A drone's battery pack slides into its bay from behind, under the hub plate. Something has to fill the gap above it, so that it cannot hop, and each pack gets one such guide.

Datum: the hub plate's underside, with y = 0 at the hub's centre and y growing toward the rear.
- The pack's top is 8 mm below the plate. When home, the pack reaches from y = -99 to y = 109.
- The plate is 2.5 mm thick and has two 3.4 mm holes over the pack, at y = -60 and y = 70.
- A pack pushed in up to 5 mm too high must find its way under.
- Upside down, the 2.5 kg pack rests on the guide with 25 N.
- Nothing sharp may ever reach the pack: a pierced cell burns.
- The sliding face must not scuff the pack's case.
- 300 a year.

A pierced cell is the worst outcome, so the fixing is settled first. Two 2.9 mm tapping screws come down through the hub plate into blind 2.3 mm holes. The holes stop 1.3 mm above the sliding face. An 8 mm screw goes only 5.5 mm into the guide, and the hole is 6.2 mm deep. The thin floor would not stop a longer screw: a 9.5 mm one goes 7 mm in and bites into it, and a 13 mm one stands 3 mm out of the sliding face, 2.5 mm into the pack. So the assembly sheet must allow 8 mm screws only, and have the sliding face checked for a bulge or a point before any pack goes in.

The guide is a plain bar, 165 mm long and 8 mm wide. It is 7.5 mm high, which leaves 0.5 mm over the pack: enough to slide, too little to hop. At the rear, the last 15 mm slopes up by 5.5 mm and so catches a pack that comes in 5 mm high. The slope runs into the flat over a 10 mm radius, and the front edge is rounded too.

PA12 slides well on a plastic case once it is smooth. Fresh from the powder it is grainy and would scuff the case, so the guides are tumbled smooth, which also takes the sharpness off their long edges. At 300 a year, printing from powder avoids paying for a mould.

The model, in FreeCAD:

```python
"""Pack guide."""

import FreeCAD as App
import Part
from FreeCAD import Vector

HUB_Z = 604
TRAY_Z = 495
TRAY_T = 3
PACK = (74, 208, 97)
TRAY_TOP = TRAY_Z + TRAY_T
MAT_T = 1
PACK_Z = TRAY_TOP + MAT_T
GUIDE_Y = (-70, 95)
GUIDE_W = 8
GUIDE_SCREWS = (-60, 70)
GUIDE_H = HUB_Z - PACK_Z - PACK[2] - 0.5
Z = Vector(0, 0, 1)


def hole(shape, at, way, d, depth):
    return shape.cut(Part.makeCylinder(d / 2, depth, at, way))


def round_corner(shape, y, z, radius):
    """Rounds the edge along x that passes through (y, z)."""
    corner = Vector(0, y, z)
    edges = [e for e in shape.Edges if e.CenterOfMass.distanceToPoint(corner) < 1e-4]
    return shape.makeFillet(radius, edges)


def make_pack_guide():
    """Hangs from z = 0; its ramp leads the pack in."""
    front, back = GUIDE_Y
    corners = [(front, 0), (front, -GUIDE_H), (back - 15, -GUIDE_H), (back, -2), (back, 0), (front, 0)]
    profile = Part.makePolygon([Vector(-GUIDE_W / 2, y, z) for y, z in corners])
    guide = Part.Face(profile).extrude(Vector(GUIDE_W, 0, 0))
    guide = round_corner(guide, front, -GUIDE_H, 2)
    guide = round_corner(guide, back - 15, -GUIDE_H, 10)
    for y in GUIDE_SCREWS:
        guide = hole(guide, Vector(0, y, 0), -Z, 2.3, GUIDE_H - 1.3)  # blind; an 8 mm screw through the plate ends 2 mm short of the sliding face
    return guide


result = make_pack_guide()
Part.show(result)
```
